Close the rear side of a drone's flat electronics bay against spray and dust, and carry a status lamp. The bay lies between two plates 40 mm apart, the upper 3 mm and the lower 2 mm thick; each has two slots of 31 x 1.7 mm with round ends, centred 29 mm either side of the wall's middle, and the upper plate is lowered on last. Metal blocks stand 168.9 mm apart at the wall's ends, and a 6 mm pillar stands 3.25 mm behind its middle. The lamp, 26 mm wide and 30 mm high, is glued centrally outside, and its four thin wires must pass inward. The wall carries no other load, and 1,200 are needed a year.

The slots can hold the wall without a single screw, so it is a flat piece with two tabs above and two below. I rout it from 1.5 mm phenolic laminate, which slides into the 1.7 mm slots and needs no tooling.

The wall is 168 mm long, which leaves 0.4 mm at each block. The tabs are 26 mm long and end 0.2 mm below the plates' outer faces, so nothing stands proud. Their roots have 1.1 mm radii, which a small cutter leaves; even there the tab is 28.2 mm long and clears the slot's round ends. The upper tabs have 1.2 mm chamfers, to find their slots as the top plate comes down.

On its own the wall would let in spray and dust, through the 0.4 mm at each block and the 0.2 mm of play in the slots. So once the top plate is screwed down, I seal the wall from outside with silicone: a bead runs round its outer edge, and the four slots are filled. The silicone is a neutral-cure one, as the common kind gives off acetic acid, which corrodes electronics. It must be cut before the top plate can come off again.

The wires pass through an 8 mm hole, 8 mm off centre. On the middle line they would run into the pillar. At this offset the hole clears it, yet its edge still lies 1 mm inside the lamp's outline, so the glued lamp covers it.

The model, in build123d:

```python
"""Rear wall. Lies flat about its centre, with its height along y and its outer face toward +z."""

from build123d import *

BODY_ROOM, TOP_T, BOTTOM_T, WALL_T = 40, 3, 2, 1.5
WALL_L = 168  # leaves 0.4 at each block, which silicone closes after assembly
TAB_Y = 29
TAB_L = 26
GROMMET_BORE = 8
LAMP_HOLE_Y = -8
hole_y = LAMP_HOLE_Y
hole_d = GROMMET_BORE

with BuildPart() as wall:
    with BuildSketch() as outline:
        Rectangle(WALL_L, BODY_ROOM)
        with Locations([(x, (TOP_T - BOTTOM_T) / 2) for x in (-TAB_Y, TAB_Y)]):
            Rectangle(TAB_L, BODY_ROOM + TOP_T + BOTTOM_T - 0.4)
        fillet([v for v in outline.vertices() if abs(v.X) < WALL_L / 2 - 1 and abs(v.Y) < BODY_ROOM / 2 + 0.1], 1.1)
        chamfer(outline.vertices().group_by(Axis.Y)[-1], 1.2)
        if hole_y is not None:
            with Locations((hole_y, 0)):
                Circle(hole_d / 2, mode=Mode.SUBTRACT)
    extrude(amount=WALL_T / 2, both=True)

result = wall.part
```
